The piston of an air nailer carries the driver blade and takes the full air pressure at each shot.

Interfaces, on the cylinder's axis:
- Cylinder bore 50 mm, hard-anodised aluminium.
- Below: a rubber bumper, its top a ring with rounded edges from 22 to 41 mm in diameter, with a hole at least 22 mm wide and 23 mm deep.
- Above: a rest seal 114 mm over the bumper, touching a ring from 12.7 to 21.4 mm in diameter. Travel must be at least 100 mm.
- Side holes of 2 mm are centred 15.5 mm above the bumper; they must be open above the piston at the end of its stroke.
- Blade: M8 x 1.25 stud, 12 mm long, under a 13 mm collar that needs a flat seat. Next to the collar, the stud's first 1.3 mm is a plain neck 7.2 mm in diameter.
- 8.3 bar, about 1.6 kN, and a stop on the bumper at every nail.
- Low moving mass, oily air, 30,000 a year.

Moving mass costs speed, so I turn the piston from 7075-T6 aluminium; it weighs about 63 g, where steel would be near 180 g.

The disc is 12 mm thick. That leaves 102 mm of travel, and at the bottom its top edge lies 2.5 mm below the side holes. Its diameter is 49.7 mm, 0.15 mm clear of the bore all round.

One groove, 4.8 mm wide with a 44.2 mm floor, takes a stock O-ring of 44 x 3.5. The room is 2.9 mm, so the ring is squeezed 17%. A stock ring needs no mould of its own.

A hub 18 mm wide and 8 mm long reaches into the bumper's hole. It lengthens the blade's thread without thickening the disc, and its end seats the collar. A thread that starts right at the hub's face stops the stud's 7.2 mm neck with its minor diameter of about 6.75 mm, which holds the collar up to 1.3 mm off its seat. So the thread's mouth has a counterbore 8.5 mm wide and 1.5 mm deep; about 10.5 mm of the stud's thread still engages. The M8 thread ends 14 mm from the hub's face, and the tapping hole stops about 3 mm under the top face, so no air leaks through.

CAD program (FreeCAD, mm):

```python
"""Piston, blade end down. z = 0 is the hub's end; the face that lands on the bumper is at z = HUB."""

import FreeCAD as App
import Part
from FreeCAD import Vector

PITCH = 1.25
BORE = 50
PISTON_T = 12
HUB = 8
BLADE_THREAD = 12

hub = Part.makeCylinder(9, HUB)
lower_land = Part.makeCylinder(BORE / 2 - 0.15, 3.6, Vector(0, 0, HUB))
groove = Part.makeCylinder(22.1, 8.4 - 3.6, Vector(0, 0, HUB + 3.6))
upper_land = Part.makeCylinder(BORE / 2 - 0.15, PISTON_T - 8.4, Vector(0, 0, HUB + 8.4))
piston = hub.multiFuse([lower_land, groove, upper_land])

tapped = BLADE_THREAD + 2
piston = piston.cut(Part.makeCylinder((8 - PITCH) / 2, tapped + 2.5 * PITCH))
piston = piston.cut(Part.makeCylinder(8 / 2, tapped))
piston = piston.cut(Part.makeCylinder(8.5 / 2, 1.5))  # clears the stud's plain neck, so that the collar seats

result = piston.removeSplitter()
Part.show(result)
```
